We need a cross-member for the track bay of a tracked robot. It ties the outer track plate to the hull's side wall and carries upright loads between them.

Datum: the wall's outer face, midway between its two screws. The plate's inner face is parallel, 139 mm outboard. Wall and plate each offer two clearance holes for M5, 11 mm above and 11 mm below the datum line. A panel lies 17 mm above that line and a gear case 18 mm below it.

When the robot lands on one flipper, the plate pushes up or down with 1.5 kN. Other panels keep it parallel to the wall. Grit and water get in. Eight a year.

The plate stays parallel, so the member bends in an S, with 1,500 × 139 / 2 = 104 N m at each end. Depth resists this best, so a flat bar stands on edge: 32 mm high, 8 thick and 139 long, with 1 mm free above and 2 below.

I saw it from 6061-T6 bar, which needs no coating here. Each end has two M5 threads, 22 mm apart and 14 deep. With these holes taken off, the end section sees about 98 MPa. The upper screw pulls with roughly 104 / 0.027 = 3.9 kN, which an M5 of class 8.8 bears.

Four 18 mm holes along the middle line save weight where bending stress is lowest. At the outermost, 42 mm from mid-length, the stress is 56 MPa.

The part in build123d (millimetres):

```python
"""Bay web."""

from functools import cache
from build123d import *

HULL_IN = 62
WALL_T = 8
HULL_OUT = HULL_IN + WALL_T
TRACK_PLATE_X = 209
BAY_W = TRACK_PLATE_X - HULL_OUT
BAY_T = 8
WEB_H = 32
WEB_SCREW_Z = 11
WEB_HOLE_D = 18
WEB_HOLES_X = (-42, -14, 14, 42)
X = Vector(1, 0, 0)
Y = Vector(0, 1, 0)
ON_BASE = (Align.CENTER, Align.CENTER, Align.MIN)


def drill(mouths, way, diameter, depth, sink=None):
    """Holes from each mouth along way; sink is the diameter of a 90 degree countersink."""
    with Locations(*[Plane(origin=mouth, z_dir=way).location for mouth in mouths]):
        Cylinder(diameter / 2, depth, align=ON_BASE, mode=Mode.SUBTRACT)
        if sink:
            Cone(sink / 2, diameter / 2, (sink - diameter) / 2, align=ON_BASE, mode=Mode.SUBTRACT)


@cache
def make_bay_web():
    """Stands on edge across a bay, and carries the track plate's load to the side wall.
    The origin is the bar's middle, 69.5 outboard of the wall's outer face; x runs along the bar, z up."""
    with BuildPart() as web:
        Box(BAY_W, BAY_T, WEB_H)
        drill([(x, -BAY_T / 2, 0) for x in WEB_HOLES_X], Y, WEB_HOLE_D, BAY_T)
        for side in (-1, 1):
            drill([(side * BAY_W / 2, 0, z) for z in (-WEB_SCREW_Z, WEB_SCREW_Z)], -side * X, 5, 14)
    return web.part


result = make_bay_web()
```
